- Top housing of a hanging soft robot arm: holds the skin, the electronics and the panel parts.
- Datum: the arm's axis, in the plane of the skin's studs; + is up.
- Skin: 1 mm silicone, mid-wall at 25 mm radius, on eight M2 studs 45° apart, the first at 0°. Its edge ends below +6.5.
- Top plate: 51 mm across, with four M3 screws at 20.5 mm radius, the first at 45°.
- Board: 43 mm across, 1.6 mm thick, with M2.5 screws at 18 mm radius, every 90° from 0°. It is notched round the plate's screws; sockets stand up to 7 mm above it.
- Panel parts: an M7 button at 0°, M8 sockets at 90° and 180°. Nuts up to 11 mm across flats; bodies reach 15 mm inward.
- Six leads enter at 34° in a 7 mm bundle.
- Load: 4.4 N of weight and a moment of at most 1.1 N·m; 30 N of tendon pull at the 0° or 180° stud.
- Two a year.

Everything meets in this ring, and at two a year sintered nylon makes its ledges, bosses and openings in one piece. It is printed upright so that it stays round.

A collar 49 mm across puts the skin's mid-wall on the 25 mm radius. A step at +6.5, to 51 mm, lies flush with the skin. The collar's wall is 2 mm, with a flat inside for each stud's nut.

The board rests at +8 on four ledges with threaded inserts, its sockets facing up. The panel parts sit at +26, and their nuts clear the tallest socket by about 3 mm. Each has a flat pad 13 mm square and 3.5 mm thick, because a nut doesn't seat on a curved wall.

Between the pads the wall is 1.8 mm, to save weight. An 11 × 8 mm window lets the leads in. Four bosses at the top edge, at +34, take inserts for the plate's screws.

The part in build123d (millimetres):

```python
"""Hanger ring."""

import functools
import math
from build123d import *

COLUMNS = 8
STUD_HOLE = 2.2
NUT_AF = 4
NUT_H = 1.6
PORT_PLAY = 0.2
COLLAR_D, COLLAR_L, HANGER_D, HANGER_BORE, HANGER_L, HANGER_WALL = 49, 5, 51, 45, 34, 1.8
COLLAR_STEP, PANEL_LEAD_IN = 6.5, 0.5  # the skin's edge lies short of the step
PLATE_SCREW_R = 20.5
BOSS_D = 8.5
BOSS_L = 7.5
BOSS_FLOOR = 1.5
INSERT_D = 4
BOARD_T = 1.6
BOARD_SCREW_R = 18
BOARD_AT = 8
LEDGE_D = 6.5
LEDGE_L = 5
BOARD_INSERT_D = 3.5
PANEL_AT, PANEL_W, PANEL_T = 26, 13, 3.5  # flats for the panel parts
PANELS = {"Stop button": (0, 7), "Link socket": (90, 8), "Supply jack": (180, 8)}  # angle round the ring, thread
WINDOW_W, WINDOW_L, WINDOW_AT, WINDOW_TURN = 11, 8, 21, 34
LEAD_IN = 0.3
PLATE_SCREWS = [(PLATE_SCREW_R * math.cos(math.radians(a)), PLATE_SCREW_R * math.sin(math.radians(a))) for a in (45, 135, 225, 315)]
BOARD_SCREWS = [(BOARD_SCREW_R * math.cos(math.radians(a)), BOARD_SCREW_R * math.sin(math.radians(a))) for a in (0, 90, 180, 270)]


def panel_face(turn):
    return Plane(Rot(0, 0, turn) * Plane((HANGER_D / 2, 0, PANEL_AT), x_dir=(0, 1, 0), z_dir=(1, 0, 0)).location)


@functools.cache
def make_hanger_ring():
    with BuildPart() as ring:
        with BuildSketch(Plane.XZ):
            Polygon((HANGER_BORE / 2, -COLLAR_L), (COLLAR_D / 2 - 2 * LEAD_IN, -COLLAR_L), (COLLAR_D / 2, 2 * LEAD_IN - COLLAR_L), (COLLAR_D / 2, COLLAR_STEP),
                    (HANGER_D / 2, COLLAR_STEP), (HANGER_D / 2, HANGER_L), (HANGER_D / 2 - HANGER_WALL, HANGER_L), (HANGER_D / 2 - HANGER_WALL, BOARD_AT + 2 * BOARD_T),
                    (HANGER_BORE / 2, BOARD_AT + BOARD_T), align=None)
        revolve(axis=Axis.Z)
        with BuildSketch(Plane.XY.offset(HANGER_L)):
            with Locations(*PLATE_SCREWS):
                Circle(BOSS_D / 2)
        extrude(amount=-BOSS_L)
        with Locations(*[(x, y, HANGER_L) for x, y in PLATE_SCREWS]):
            Hole(INSERT_D / 2, BOSS_L - BOSS_FLOOR)
        with BuildSketch(Plane.XY.offset(BOARD_AT)):  # ledges for the board
            with PolarLocations(HANGER_BORE / 2, len(BOARD_SCREWS)):
                SlotCenterToCenter(HANGER_BORE - 2 * BOARD_SCREW_R, LEDGE_D)
            Circle(COLLAR_D / 2 - LEAD_IN, mode=Mode.INTERSECT)
        extrude(amount=-LEDGE_L)
        with Locations(*[(x, y, BOARD_AT) for x, y in BOARD_SCREWS]):
            Hole(BOARD_INSERT_D / 2, LEDGE_L)
        for turn, thread in PANELS.values():
            panel = panel_face(turn)
            with BuildSketch(panel):
                RectangleRounded(PANEL_W, PANEL_W, 2)
            extrude(amount=-PANEL_T)
            with Locations(panel):
                CounterSinkHole((thread + PORT_PLAY) / 2, (thread + PORT_PLAY) / 2 + PANEL_LEAD_IN, 2 * PANEL_T, 90)
        with BuildSketch(Plane((0, 0, WINDOW_AT), x_dir=(0, 0, 1), z_dir=Vector(1, 0, 0).rotate(Axis.Z, WINDOW_TURN))):
            RectangleRounded(WINDOW_L, WINDOW_W, 3)
        extrude(amount=HANGER_D, mode=Mode.SUBTRACT)
        with PolarLocations(HANGER_BORE / 2, COLUMNS):  # a flat for each inner nut
            with Locations(Rot(0, -90, 0)):
                Hole(STUD_HOLE / 2, PANEL_T)
                Cylinder(NUT_AF * 0.75, NUT_H, align=(Align.CENTER, Align.CENTER, Align.MIN), mode=Mode.SUBTRACT)
    return ring.part


result = make_hanger_ring()
```
